A welding cart has a steel frame under its deck, and this rail carries the deck's edge on each side of the narrow front. Measured along the outer edge from the front corner, it runs 388 mm. There the front rail meets it at 90°. At the other end the next rail turns outward by 36.9°. Both neighbours are square tubes 40 mm high and wide, flush above and below. Two cross tubes butt against its inner face, 155 and 340 mm from the front corner, and the nearer one presses down with up to 1.0 kN when the arm on the cart stops hard. The frame is used indoors among spatter and dust; 600 rails are needed a year, left and right together.

The rail has to continue its neighbours' section round two corners, so it is 40 × 40 mm square tube in S235 with a 2 mm wall, sawn to length.

Each cut halves its corner: 45° at the front and 18.4° at the step. Tube then meets tube over the full section, and no open end is left to close. The second corner turns outward, so the inner face runs on past the outer one, to 401 mm from the front corner.

Taken as a beam on its two ends, the rail sees 1,000 × 155 × 233 / 388 = 93 N m. With a section modulus of 3.5 cm³ that is about 26 MPa, far below the steel's 235.

The section is the same either way up, so the piece turned over serves the other side. The same two saw settings cover both.

CAD program (build123d, mm):

```python
"""Nose rail."""

import math
from build123d import *

RAIL = 40
RAIL_WALL = 2
RAIL_R = 3
NOSE_X, NOSE_Y, STEP_Y0, STEP_Y1, DECK_X, REAR_Y = 357, -220, 168, 232, 405, 1355
DECK_SIDE = [(NOSE_X, NOSE_Y), (NOSE_X, STEP_Y0), (DECK_X, STEP_Y1), (DECK_X, REAR_Y)]
DECK = DECK_SIDE + [(-x, y) for x, y in reversed(DECK_SIDE)]
RACK_W = 350
RACK_H = 1008


def outline(plane, corners, radius=0):
    with BuildSketch(plane) as sketch:
        Polygon(*map(tuple, corners), align=None)
        if radius:
            fillet(sketch.vertices(), radius)
    return sketch.sketch


def box_section(plane, w=RAIL, h=RAIL, wall=RAIL_WALL, r=RAIL_R):
    with BuildSketch(plane) as section:
        RectangleRounded(w, h, r)
        RectangleRounded(w - 2 * wall, h - 2 * wall, r - wall, mode=Mode.SUBTRACT)
    return section.sketch


def rail_cuts(k):
    """Outer length and the two mitres of the rail under the deck's edge that ends at corner k."""
    a, b, c, d = (Vector(*DECK[(k + i) % len(DECK)]) for i in (-2, -1, 0, 1))
    turn = lambda u, v: math.degrees(math.atan2(u.cross(v).Z, u.dot(v)))
    return (c - b).length, turn(b - a, c - b) / 2, turn(c - b, d - c) / 2


def mitred(length, start=0, end=0):
    """Square tube along x. Its outer face, at -y, runs from 0 to length."""
    lean = [RAIL * math.tan(math.radians(a)) for a in (start, end)]
    with BuildPart() as tube:
        extrude(box_section(Plane.YZ.offset(-RAIL)), length + 2 * RAIL)
        plan = [(-lean[0], -1.5 * RAIL), (length + lean[1], -1.5 * RAIL), (length - 1.1 * lean[1], 0.6 * RAIL), (1.1 * lean[0], 0.6 * RAIL)]
        extrude(outline(Plane.XY, plan), RAIL, both=True, mode=Mode.INTERSECT)
    return tube.part


TUBE_CUTS = dict(front_rail=rail_cuts(0), nose_rail=rail_cuts(1), step_rail=rail_cuts(2), side_rail=rail_cuts(3), rear_rail=rail_cuts(4),
                 nose_member=(2 * (NOSE_X - RAIL),), cross_member=(2 * (DECK_X - RAIL),),
                 rack_post=(RACK_H, 0, 45), rack_top=(RACK_W, 45, 45), rack_rail=(RACK_W - 2 * RAIL,))

result = mitred(*TUBE_CUTS['nose_rail'])
```
